- What it does: ties the elbow bearing housing of a lifting manipulator to the head's two cheeks, together with a second deck whose middle is 99 mm lower. It also carries the elbow brake.
- Datum: elbow axis, x toward the column.
- Housing: 100 mm outside diameter, on the axis, passing through.
- Cheeks: 10 mm thick, inner faces 124 mm apart, top edges under the deck from x = 52 to 142.
- Brake caliper at 90° to x: two M8 screws 156 mm out, 47 mm either side. Its 68 mm round body, centred 161 mm out, passes through and floats.
- A stop striker, 60 x 6 mm, stands on top along x, from 80 to 140 mm.
- A cover encloses the front: inner faces at x = -64 and y = ±58.5, front corners cut at 45°. It needs one M5 fixing at the front. On the brake's side it is open from x = -59 to its rear end, and from 1 mm below the deck upward, to let the brake's mounting out.
- Load: 1.7 kNm tilting moment from the forearm in any direction; 215 Nm from the brake.
- 100 a year.

With the decks 99 mm apart, the tilting moment becomes 1.7 / 0.099 = 17 kN in the plane of each. A flat plate is stiff in that direction, so this is laser-cut S355, 12 mm thick.

The worst case is a sideways pull with the brake on. The pull acts 52 mm from where the cheeks begin, and the brake's torque can add to it: 17.2 kN x 52 mm + 215 Nm = 1.11 kNm. On a section 114 mm wide that makes 43 MPa, far below the steel's yield point of 355 MPa.

From x = 52 the deck widens to 144 mm and lies on both cheeks' top edges, where it can be welded along their length. It ends at 140 mm, level with the striker. The front is 114 mm wide with its corners cut, so the cover slips over it with 1.5 mm to spare on each side. The brake's ear passes out through the cover's opening, with 1 mm to spare at the front. The M5 thread goes into the front edge, in the middle of the thickness.

The brake's ear reaches 169 mm out. Its notch is 71 mm wide and lets the caliper's body pass and float. The housing's hole is 100.4 mm, for fitting before welding.

CAD program (build123d, mm):

```python
"""Upper deck."""

from collections import namedtuple
from functools import cache
from build123d import *

HEAD_REACH = 120
SEAT = -0.02
WELD_GAP = 0.4                                  # play of a boss or tube in the hole that it is welded into
Kit = namedtuple("Kit", "d outer width collar seal_w pitch nut_d nut_h washer_d washer_t tab corner")
ELBOW_KIT = Kit(50, 80, 20, 65, 8, 1.5, 70, 11, 74, 1.25, 6, 1)
CALIPER_SCREWS = [(11, -47), (11, 47)]
EAR_W, EAR_OUT, EAR_NOTCH = 116, 24, 71
Turned = namedtuple("Turned", "start outside bore grooves chamfer channels lead_in fillet", defaults=((), (), 0.5, (), None, None))
ELBOW_H = 130
ELBOW_SEATS = (22, 100)
ELBOW_HOUSING = Turned(0, [(100, ELBOW_H)], [(ELBOW_KIT.outer + SEAT, ELBOW_SEATS[0]), (72, ELBOW_SEATS[1]), (ELBOW_KIT.outer + SEAT, ELBOW_H)],
                       [(88, ELBOW_SEATS[0] + 4, ELBOW_SEATS[1] - 4)], 1)
ELBOW_DISC_D = 290
G18, G14, G12 = 9.728, 13.157, 20.955           # pipe threads to ISO 228
PITCH = {3: 0.5, 4: 0.7, 5: 0.8, 6: 1, 8: 1.25, 10: 1.5, 12: 1.75, 16: 2, 20: 2.5, G18: 0.907, G14: 1.337, G12: 1.814}
HEAD_IN = 62
HEAD_T = 10
DECK_T = 12
DECK_W = 114
HEAD_FRONT = -68
COVER_WALL = 3
COVER_FRONT = -67
COVER_CORNER = 28
X = Vector(1, 0, 0)
CUT = Mode.SUBTRACT


def outline(*corners, on=Plane.XY):
    """A sketch through corners (x, y) or (x, y, radius)."""
    with BuildSketch(on) as sketch:
        Polygon(*[c[:2] for c in corners], align=None)
        for x, y, radius in [c for c in corners if len(c) == 3]:
            fillet(sketch.vertices().sort_by_distance((x, y, 0))[0], radius)
    return sketch.sketch


def peg(d, at, way, length, mode=Mode.ADD):
    with Locations(Plane(at, z_dir=way)):
        Cylinder(d / 2, length, align=(Align.CENTER, Align.CENTER, Align.MIN), mode=mode)


def holes(d, *points):
    with Locations(*points):
        Hole(d / 2)


def tapped(d, at, way, depth):
    """A blind thread, with the tap drill's hole beyond it."""
    peg(d, at, way, depth, CUT)
    peg(round(d - PITCH[d], 1), at, way, depth + 3 * PITCH[d], CUT)


def caliper_ear(disc_d, angle, thickness):
    """The forked ear that a brake caliper is screwed to."""
    edge, frame = disc_d / 2, Plane.XY.rotated((0, 0, angle))
    extrude(outline((0, -EAR_W / 2), (edge + EAR_OUT, -EAR_W / 2, 10), (edge + EAR_OUT, EAR_W / 2, 10), (0, EAR_W / 2), on=frame), thickness)
    extrude(outline((edge - 19, -EAR_NOTCH / 2, 3), (edge + 40, -EAR_NOTCH / 2), (edge + 40, EAR_NOTCH / 2), (edge - 19, EAR_NOTCH / 2, 3), on=frame), thickness, mode=CUT)
    holes(9, *[frame.from_local_coords((edge + x, y)) for x, y in CALIPER_SCREWS])


def deck_nose():
    front, half, corner = COVER_FRONT + COVER_WALL, DECK_W / 2, COVER_CORNER - 1
    return [(front + corner, half), (front, half - corner), (front, corner - half), (front + corner, -half)]


@cache
def make_upper_deck():
    rear, half, wide = HEAD_REACH + HEAD_FRONT, DECK_W / 2, HEAD_IN + HEAD_T
    with BuildPart() as piece:
        extrude(outline(*deck_nose(), (rear, -half), (rear, -wide), (HEAD_REACH + 20, -wide), (HEAD_REACH + 20, wide), (rear, wide), (rear, half)), DECK_T)
        caliper_ear(ELBOW_DISC_D, 90, DECK_T)
        holes(ELBOW_HOUSING.outside[0][0] + WELD_GAP, (0, 0))
        tapped(5, (COVER_FRONT + COVER_WALL, 0, DECK_T / 2), X, 9)
    return piece.part


result = make_upper_deck()
```
